Design the vertical member that carries a UV lamp on a sliding unit and takes the push of its cylinder.

Heights are from the machine deck's top, widths from the centreline.

- Slide plate: 62 mm wide and 12 mm thick, butts against the back at height 34, with two M5 threads at ±20.
- Cylinder: its floating joint has an M10 x 1.25 stud at height 68 and pushes or pulls up to 295 N.
- Lamp bracket: 56 mm wide, lies on top at height 212, held by two M4 screws at ±20.
- The deck has a slot 106 mm wide here and 174 mm long, centred on the stroke, over a closed well 90 mm deep; the upright may use both.
- Technicians want spare M5 fixing places on it, above and below the deck.
- Moves 150 mm at 200 mm/s, indoors. Make 12 a year.

Push and support are 34 mm apart in height, so the member bends about its thin direction. I take 12 mm 6061-T6 plate, 96 mm wide. Just above the slide plate, 295 N x 28 mm = 8.3 N m acts on 96 x 12² / 6 = 2,304 mm³, under 4 MPa. The thickness is really there for the threads: M4 in the top edge keeps 4 mm on each side, and the M10 x 1.25 thread for the stud is 12 mm deep.

The slide-plate screws are counterbored from the front. The top corners are cut back 20 mm, so the upper edge is as wide as the bracket.

Below, it reaches 85 mm under the deck's top, 5 mm short of the well's floor and 5 mm clear of the slot on each side. Eighteen M5 holes and two 50 x 9 mm slots give the spare fixing places. At the ends of the stroke (174 - 150 - 12) / 2 = 6 mm is left between the upright and the slot's end, so whatever is fixed below the deck's top may stand out 5 mm at most, screw heads included, which keeps 1 mm free. All of it is milled from one face, apart from the two threads in the top.

The model, in CadQuery:

```python
"""Lamp upright."""

import math
import cadquery as cq

PITCH = {3: 0.5, 4: 0.7, 5: 0.8, 6: 1, 8: 1.25, 10: 1.5}
TAP_DRILL = {3: 2.5, 4: 3.3, 5: 4.2, 6: 5, 8: 6.8, 10: 8.5}
CLEARANCE = {3: 3.4, 4: 4.5, 5: 5.5, 6: 6.6, 8: 9, 10: 11}
COUNTERBORE = {3: 6.5, 4: 8, 5: 10, 6: 11, 8: 15, 10: 18}
SCREW_LENGTHS = (6, 8, 10, 12, 16, 20, 25, 30, 35, 40)


class Span:
    """The room of a piece in the frame of its unit: from and to along x, y and z."""

    def __init__(self, x, y, z):
        (self.x0, self.x1), (self.y0, self.y1), (self.z0, self.z1) = x, y, z
        self.xm, self.ym, self.zm = (sum(ends) / 2 for ends in (x, y, z))
        self.dx, self.dy, self.dz = (high - low for low, high in (x, y, z))


def about(middle, width):
    return (middle - width / 2, middle + width / 2)


def beyond(face, thickness):
    return tuple(sorted((face, face + thickness)))


def grid(across, along):
    return [(a, b) for a in across for b in along]


class Screws:
    """A screwed joint. Its points lie in the face between the pieces."""

    def __init__(self, d, length, points, thick, sink):
        self.d, self.length, self.points, self.thick, self.sink = d, length, points, thick, sink

    @property
    def bite(self):
        return self.length - self.thick + self.sink


def screws(d, thick, points):
    """The longest stock screw that enters no further than 2.3 d; its head lies flush."""
    sink = d + 0.5
    length = max(n for n in SCREW_LENGTHS if n <= thick - sink + 2.3 * d)
    return Screws(d, length, points, thick, sink)


OBLIQUE_GUIDE_HEIGHT = 16
OBLIQUE_BASE = Span(about(0, 146), (0, 215), (0, 12))
OBLIQUE_Z = 68
OBLIQUE_SLIDE = Span(about(0, 62), (125, 378), beyond(OBLIQUE_BASE.z1 + OBLIQUE_GUIDE_HEIGHT, 12))
ROUND_ROD_D = 10
LAMP_UPRIGHT = Span(about(0, 96), beyond(OBLIQUE_SLIDE.y1, 12), (-85, 212))
LAMP_UPRIGHT_SCREWS = screws(5, LAMP_UPRIGHT.dy, grid(about(0, 40), [OBLIQUE_SLIDE.zm]))
LAMP_UPRIGHT_HOLES = grid(about(0, 76), range(-70, 11, 20)) + grid(about(0, 76), (140, 165)) + grid(about(0, 30), (125, 180))  # M5
LAMP_UPRIGHT_SLOTS, LAMP_SLOT = grid(about(0, 62), [85]), (50, 9)
LAMP_BRACKET = Span(about(0, 56), (LAMP_UPRIGHT.y0 - 4, 426), beyond(LAMP_UPRIGHT.z1, 8))
LAMP_BRACKET_SCREWS = screws(4, LAMP_BRACKET.dz, grid(about(0, 40), [LAMP_UPRIGHT.ym]))


def thread_depth(joint):
    return math.ceil(joint.bite + 1.5 * PITCH[joint.d])


def drill_depth(joint):
    return thread_depth(joint) + math.ceil(2 * PITCH[joint.d])


u = LAMP_UPRIGHT
corner = u.x1 - LAMP_BRACKET.x1
clamped, threaded = LAMP_UPRIGHT_SCREWS, LAMP_BRACKET_SCREWS

# Plate, drawn on the face with the screw heads
upright = (
    cq.Workplane("XZ", origin=(0, u.y1, 0))
    .polyline([(u.x0, u.z0), (u.x1, u.z0), (u.x1, u.z1 - corner), (u.x1 - corner, u.z1), (u.x0 + corner, u.z1), (u.x0, u.z1 - corner)])
    .close()
    .extrude(u.dy)
)

# Slots, holes and counterbores from that face
upright = (
    upright
    .pushPoints(LAMP_UPRIGHT_SLOTS).slot2D(*LAMP_SLOT, 90).cutBlind(u.dy)
    .pushPoints(LAMP_UPRIGHT_HOLES).circle(5 / 2).cutBlind(u.dy)
    .pushPoints([(0, OBLIQUE_Z)]).circle(ROUND_ROD_D / 2).cutBlind(u.dy)  # M10 x 1.25, as the floating joint
    .pushPoints(clamped.points).circle(CLEARANCE[clamped.d] / 2).cutBlind(u.dy)
    .pushPoints(clamped.points).circle(COUNTERBORE[clamped.d] / 2).cutBlind(clamped.sink)
)

# Blind threads in the top edge, with the drill's run-out
upright = (
    upright
    .copyWorkplane(cq.Workplane("XY", origin=(0, 0, u.z1)))
    .pushPoints(threaded.points).circle(threaded.d / 2).cutBlind(-thread_depth(threaded))
    .pushPoints(threaded.points).circle(TAP_DRILL[threaded.d] / 2).cutBlind(-drill_depth(threaded))
)

result = upright
```
